At the stern of a small diving vessel, two upright fairings lift aerials clear of the water. Design the fairing.

Datum: the deck at the forward of two 8 mm tie rods. The rods stand square on the deck, 160 mm apart fore and aft; the deck falls aft by about 5°.
- A level aerial housing sits on top, about 248 mm above the datum. The rods clamp it down through the fairing.
- Cables enter through the deck 55 mm ahead of the datum and leave at the top 23 mm ahead, through 14 mm holes.
- A side plate has a tongue 80 mm long and 12 mm thick, from 40 to 120 mm aft, its underside about 185 mm up.
- The flat of the deck reaches 32 mm outboard and 45 mm inboard of the rods, and ends 164 mm ahead.
- Water flows past from ahead; sun, salt, 100 m depth. 100 a year.

Cables and rods pass through, so the fairing is hollow and open below. Its section is a symmetric foil, about 400 mm long at the deck and 292 mm at the top, and 50 mm thick narrowing to 45.

It is printed in ASA, top down. The 5 mm roof then lies on the bed, and the open root faces up, so the cavity needs no support. The walls are 3 mm.

The rods' clamping force must not crush those walls. Each rod has its own boss with a 9 mm hole, running from roof to deck. Near the root the boss spreads to the full inner width. Each side slopes out by 7 mm for every 10 mm of height until it meets the wall, which is steep enough to print unsupported.

At the aft rod the fairing is so narrow that the boss fills it from wall to wall. With the roof and the bonded deck, the boss would seal in air behind it. At 100 m the sea would then press with 1 MPa on 3 mm walls that span about 60 mm: 1 × 60² / (2 × 3²) = 200 MPa, and ASA bears about 40. So two 5 mm holes go through one side wall, 200 mm aft of the datum, and this space floods and drains. One is centred 6 mm above the deck, clear of the adhesive, and the other 8 mm below the top, just under the roof.

The underside follows the deck's surface and is bonded to it. A slot of 80 × 12.1 mm goes through both walls for the side plate's tongue. In the print its far edge is a bridge of 80 mm, too long to hang free, so the slot is printed with support, which breaks out from outside.

CAD program (CadQuery, mm):

```python
"""Fin: the fairing.

It is worked out in the vessel's coordinates, x forward and z up, where the brief's datum is at x = -2400, z = 1677.
The result stands right way up with its top at z = 0, turned by 45 degrees about z; the datum is then at (35, 35, -248). Turn it over to print it.
"""

import math
import cadquery as cq

HULL_ROWS = [(-2800, 262, 1646, 1450), (-2300, 320, 1686, 1325), (-1700, 373, 1744, 1230), (-1150, 395, 1783, 1203), (-600, 400, 1803, 1198),
             (0, 396, 1806, 1200), (400, 370, 1781, 1212), (800, 302, 1738, 1268), (1150, 210, 1693, 1368), (1520, 74, 1640, 1520)]
STERN = -2800
SHEER, SKIRT, DRAFT = 1594, 18, 3
LAND_IN, LAND_OUT, GROOVE_FLOOR = 135, 212, 1606  # the flat strip of deck on each side of the groove along its middle
FIN_Y, FIN_TOP, FIN_ROOT_EDGES, FIN_TOP_EDGES, FIN_THICK = 180, 1925, (-2242, -2654), (-2349, -2641), 50
FIN_RODS = (-2400, -2560)
ROD_GRIP = 368
CAP_CABLE = -2377
VENT_X, VENT_D = -2600, 5  # two holes flood and drain the space that the aft rod's boss closes off
STRAKE_Z, STRAKE_THICK, STRAKE_TONGUE = 1862, 12, (-2520, -2440)
FIN_FOOT = 1650
X, Y, Z = cq.Vector(1, 0, 0), cq.Vector(0, 1, 0), cq.Vector(0, 0, 1)


def drill(d, depth, plane):
    """A plain hole down the z of the plane."""
    return cq.Workplane(plane).workplane(offset=1).circle(d / 2).extrude(-(depth + 1))


def curve(points):
    return cq.Edge.makeLine(*points) if len(points) == 2 else cq.Edge.makeBezier(points)


def corner(a, way_a, b, way_b, full):
    """Control points of a round corner from a to b; full is 0.55 for an ellipse and 1 for nearly square."""
    apex = a + way_a * ((b - a).cross(way_b).z / way_a.cross(way_b).z)
    return [a, a + (apex - a) * full, b + (apex - b) * full, b]


def foil(front, chord, thick, z, tail=0.8):
    """A symmetric foil at height z, nose toward +x."""
    nose, crest, end = cq.Vector(front, 0), cq.Vector(front - 0.3 * chord, thick / 2), cq.Vector(front - chord + tail, tail)
    half = [corner(nose, Y, crest, X * -1, 0.58), corner(crest, X * -1, end, cq.Vector(-0.42 * chord, tail - thick / 2), 0.6)]
    other = [[cq.Vector(p.x, -p.y) for p in c] for c in half]
    round_tail = [end, end - X * (tail * 4 / 3), other[1][-1] - X * (tail * 4 / 3), other[1][-1]]
    return cq.Wire.assembleEdges([curve([p + Z * z for p in c]) for c in (*half, round_tail, other[1][::-1], other[0][::-1])])


def hull_slopes():
    """Slopes at the rows that make the lines as fair as a batten."""
    steps = [b[0] - a[0] for a, b in zip(HULL_ROWS, HULL_ROWS[1:])]
    chords = [(cq.Vector(b[1:]) - cq.Vector(a[1:])) * (1 / h) for a, b, h in zip(HULL_ROWS, HULL_ROWS[1:], steps)]
    slopes = [*chords, chords[-1]]
    for _ in range(30):
        inner = [((chords[k] * 3 - slopes[k]) * q + (chords[k + 1] * 3 - slopes[k + 2]) * p) * (1 / (2 * (p + q)))
                 for k, (p, q) in enumerate(zip(steps, steps[1:]))]
        slopes = [(chords[0] * 3 - slopes[1]) * 0.5, *inner, (chords[-1] * 3 - slopes[-2]) * 0.5]
    return slopes


HULL_SLOPES = hull_slopes()


def station(x):
    """Half beam, deck height and bottom height at x."""
    k = max(i for i, row in enumerate(HULL_ROWS[:-1]) if row[0] <= x or i == 0)
    a, b, (p, q) = HULL_ROWS[k], HULL_ROWS[k + 1], HULL_SLOPES[k:k + 2]
    h = b[0] - a[0]
    t = (x - a[0]) / h
    return (cq.Vector(a[1:]) * ((1 + 2 * t) * (1 - t) ** 2) + cq.Vector(b[1:]) * (t * t * (3 - 2 * t))
            + (p * (1 - t) - q * t) * (h * t * (1 - t)))


def half_section(x):
    """Curves (y, z) from the sheer to the centre line of the grooved aft deck."""
    beam, top, _ = station(x).toTuple()
    side = cq.Vector(-math.tan(math.radians(DRAFT)), 1)
    rim = cq.Vector(beam, SHEER)
    skirt = [rim, rim + side * SKIRT]
    land, ridge = cq.Vector(LAND_OUT, top), cq.Vector(LAND_IN, top)
    down = cq.Vector(-20, GROOVE_FLOOR - top).normalized()
    flank = cq.Vector(88, 0.7 * top + 0.3 * GROOVE_FLOOR)
    return [skirt, corner(skirt[1], side, land, X * -1, 0.56), [land, ridge],
            corner(ridge, X * -1, flank, down, 0.6), corner(flank, down, cq.Vector(0, GROOVE_FLOOR), X * -1, 0.7)]


def section(x):
    half = half_section(x)
    port = [[cq.Vector(x, p.x, p.y) for p in c] for c in half]
    starboard = [[cq.Vector(x, -p.x, p.y) for p in c[::-1]] for c in half[::-1]]
    return cq.Wire.assembleEdges([curve(c) for c in (*port, *starboard, [starboard[-1][-1], port[0][0]])])


def aft_deck():
    """The whole body of the aft deck. The fin's underside is cut with it."""
    start, end = STERN - 40, 100
    count = round((end - start) / 110)
    return cq.Workplane(obj=cq.Solid.makeLoft([section(start + (end - start) * k / count) for k in range(count + 1)]))


def deck_frame(x):
    """Origin, forward direction and normal of the flat of the deck at x."""
    slope = station(x + 0.5).y - station(x - 0.5).y
    return cq.Vector(x, 0, station(x).y), cq.Vector(1, 0, slope).normalized(), cq.Vector(-slope, 0, 1).normalized()


def fin_body(inset, top):
    rows = [(FIN_ROOT_EDGES, FIN_THICK, FIN_FOOT), (FIN_TOP_EDGES, 0.9 * FIN_THICK, top)]
    return cq.Workplane(obj=cq.Solid.makeLoft(
        [foil(front - 1.3 * inset, front - back - 8 * inset, thick - 2 * inset, z, 1.2) for (front, back), thick, z in rows]))


def rod_seat(x):
    """The seat of a tie rod's upper nut, in the aerial housing; the rod stands square on the deck."""
    origin, forward, up = deck_frame(x)
    return cq.Plane(origin + up * (FIN_TOP + 12 - origin.z), forward, up)


def make_fin():
    hollow = fin_body(3, FIN_TOP - 5).translate((0, 0, -0.1))
    for x in FIN_RODS:  # each rod's boss spreads to the full width of the root
        origin, forward, _ = deck_frame(x)
        boss = (
            cq.Workplane(cq.Plane(origin, Y, forward))
            .polyline([(-30, -40), (30, -40), (30, 4), (9, 34), (9, 300), (-9, 300), (-9, 34), (-30, 4)])
            .close()
            .extrude(9, both=True)
        )
        hollow = hollow.cut(boss)

    tongue_slot = (
        cq.Workplane("XY", origin=(STRAKE_TONGUE[0], 0, STRAKE_Z - 0.05))
        .box(STRAKE_TONGUE[1] - STRAKE_TONGUE[0], 1200, STRAKE_THICK + 0.1, centered=(False, True, False))
    )
    fin = (
        fin_body(0, FIN_TOP)
        .cut(hollow)
        .cut(aft_deck().translate((0, -FIN_Y, 0.08)))  # bonded to the deck
        .cut(tongue_slot)
    )
    for x in FIN_RODS:
        fin = fin.cut(drill(9, ROD_GRIP, rod_seat(x)))
    fin = fin.cut(drill(14, 8, cq.Plane((CAP_CABLE, 0, FIN_TOP), X, Z)))
    for z in (station(VENT_X).y + 6, FIN_TOP - 8):  # through one wall only
        fin = fin.cut(drill(VENT_D, 12, cq.Plane((VENT_X, 12, z), X, Y)))

    # turned to fit the printer's bed from corner to corner, but still right way up, with its top at z = 0
    return fin.translate((2450, 0, -FIN_TOP)).rotate((0, 0, 0), (0, 0, 1), 45)


result = make_fin()
```
